A robot's gripper is built on an open channel, and it needs a part to close the channel round the wrist's hub. Datum: the wrist axis, at the plane of the channel's open edges. The channel is 3 mm stainless sheet, 50 mm wide inside and 44 deep overall, and ends 32 mm behind the axis. The hub, 30 mm in diameter, comes up through the channel's floor and past the open edges, and has to be held at both levels. Up here means along the axis, away from the arm; in use the axis lies near level, so a cup of up to 3 kg, held 160 mm in front of it, twists the hub, and tips it as the arm slopes. A 4 mm lead enters from behind, 22 mm below the datum plane, in line with a cross hole in the hub, and needs a grommet for a 12 mm hole. Splashed with manure and wash water. 1,000 a year.

Held only at the channel's floor, the hub would rock. A second sheet at the open edges holds it 41 mm higher, so a 30 N pull along the axis at 160 mm becomes 30 x 160 / 41 = 117 N in each sheet, which is little. On a level arm the cup's weight twists the hub instead: 30 x 160 / 15 = 320 N round its two welds, or 160 N in each, which is little too. I use 304 stainless, 3 mm like the channel, laser-cut with one fold.

The top is 49.6 mm wide, to drop between the channel's sides, and reaches from 32 mm behind the axis to 28 in front. Its 30.2 mm hole lets the hub through for a weld. A top of the channel's full 50 mm would have no play, and a channel that is folded a little narrow wouldn't take it; 49.6 mm leaves 0.2 mm at each side.

At the back the sheet folds down 34 mm as a tail with the 12 mm hole for the grommet, in line with the hub's cross hole. The tail is only 26 mm wide, which leaves 12 mm open at each side, so water can run out.

CAD program (build123d, mm):

```python
"""Gripper bridge. Closes the bracket to a box round the hub; its tail holds the magnet's lead.

The origin is on the wrist axis, 95 mm below the datum plane; x runs to the front, and z up.
"""

import math
from build123d import *

MIDDLE = [(0, 0)]


def level(z):
    """Sketch in x, y; grows upward."""
    return Plane.XY.offset(z)


def across(x):
    """Sketch in y, z; grows toward the front, +x."""
    return Plane.YZ.offset(x)


def facing(y):
    """Sketch in x, z; grows toward -y."""
    return Plane.XZ.offset(-y)


def rect(u0, u1, v0, v1, r=0):
    corners = [(u0, v0), (u1, v0), (u1, v1), (u0, v1)]
    return [(*corner, r) for corner in corners] if r else corners


STOUT_T = 3
WRIST_END = 46
GRIP_HUB_D = 30
GRIP_Z, GRIP_W, GRIP_H, GRIP_X = WRIST_END + 5, 44, 56, (-32, 115)
BRIDGE_END, BRIDGE_TAIL_W, GRIP_WAY_D = 28, 26, 12
BRIDGE_PLAY = 0.2  # at each side, between the channel's folded sides
GRIP_MID = GRIP_Z + GRIP_W / 2


def outline(points, closed=True):
    """A wire through points; a corner given as (u, v, radius) is rounded."""
    return rounded([Vector(p[0], p[1]) for p in points], [p[2] if len(p) > 2 else 0 for p in points], closed)


def rounded(corners, radii, closed):
    stops = []
    for k, (corner, radius) in enumerate(zip(corners, radii)):
        if not radius:
            stops.append((corner, None, corner))
            continue
        back, on = (corners[k - 1] - corner).normalized(), (corners[(k + 1) % len(corners)] - corner).normalized()
        half = math.acos(back.dot(on)) / 2
        reach, crown = radius / math.tan(half), radius / math.sin(half) - radius
        stops.append((corner + back * reach, corner + (back + on).normalized() * crown, corner + on * reach))
    edges = []
    for k, (first, crown, last) in enumerate(stops):
        if crown is not None:
            edges.append(Edge.make_three_point_arc(first, crown, last))
        following = stops[(k + 1) % len(stops)][0]
        if (closed or k + 1 < len(stops)) and (following - last).length > 1e-6:
            edges.append(Edge.make_line(last, following))
    return Wire(edges)


def plate(plane, points, thickness, mode=Mode.ADD):
    """An outline on a plane, extruded along its normal."""
    with BuildSketch(plane) as sketch:
        add(Face(outline(points)))
    extrude(sketch.sketch, amount=abs(thickness), dir=plane.z_dir * math.copysign(1, thickness), mode=mode)


def window(plane, points, depth):
    plate(plane, points, depth, Mode.SUBTRACT)


def bosses(plane, spots, d, height, mode=Mode.ADD):
    with BuildSketch(plane) as sketch:
        with Locations(*spots):
            Circle(d / 2)
    extrude(sketch.sketch, amount=height, mode=mode)


def holes(plane, spots, d, depth):
    bosses(plane, spots, d, depth, Mode.SUBTRACT)


def bend_radius(t):
    return t if t < 3 else math.ceil(1.25 * t)


def strip(path, t, r):
    """The outline of metal t thick to the left of a path, with bends of inside radius r."""
    spots = [Vector(*p[:2]) for p in path]
    ways = [(b - a).normalized() for a, b in zip(spots, spots[1:])]
    near, far = [], []
    for k, spot in enumerate(spots):
        before, after = ways[max(k - 1, 0)], ways[min(k, len(ways) - 1)]
        other = spot + Vector(-before.Y - after.Y, before.X + after.X) * (t / (1 + before.dot(after)))
        inside = path[k][2] if len(path[k]) > 2 else r
        radii = (0, 0) if k in (0, len(ways)) else (inside + t, inside) if before.cross(after).Z > 0 else (inside, inside + t)
        near.append((spot.X, spot.Y, radii[0]))
        far.append((other.X, other.Y, radii[1]))
    return near + far[::-1]


def folded(plane, path, t, length):
    """Sheet folded to one section."""
    plate(plane, strip(path, t, bend_radius(t)), length)


with BuildPart() as piece:
    x0, side, top = GRIP_X[0], GRIP_H / 2 - STOUT_T - BRIDGE_PLAY, GRIP_Z + GRIP_W
    folded(facing(side), [(BRIDGE_END, top), (x0, top), (x0, GRIP_MID - GRIP_WAY_D)], STOUT_T, 2 * side)
    for way in (-1, 1):
        window(level(top), rect(x0, x0 + 3 * STOUT_T, way * BRIDGE_TAIL_W / 2, way * side), -GRIP_W)
    holes(level(top), MIDDLE, GRIP_HUB_D + 0.2, -STOUT_T)
    holes(across(x0), [(0, GRIP_MID)], GRIP_WAY_D, STOUT_T)

result = piece.part
```
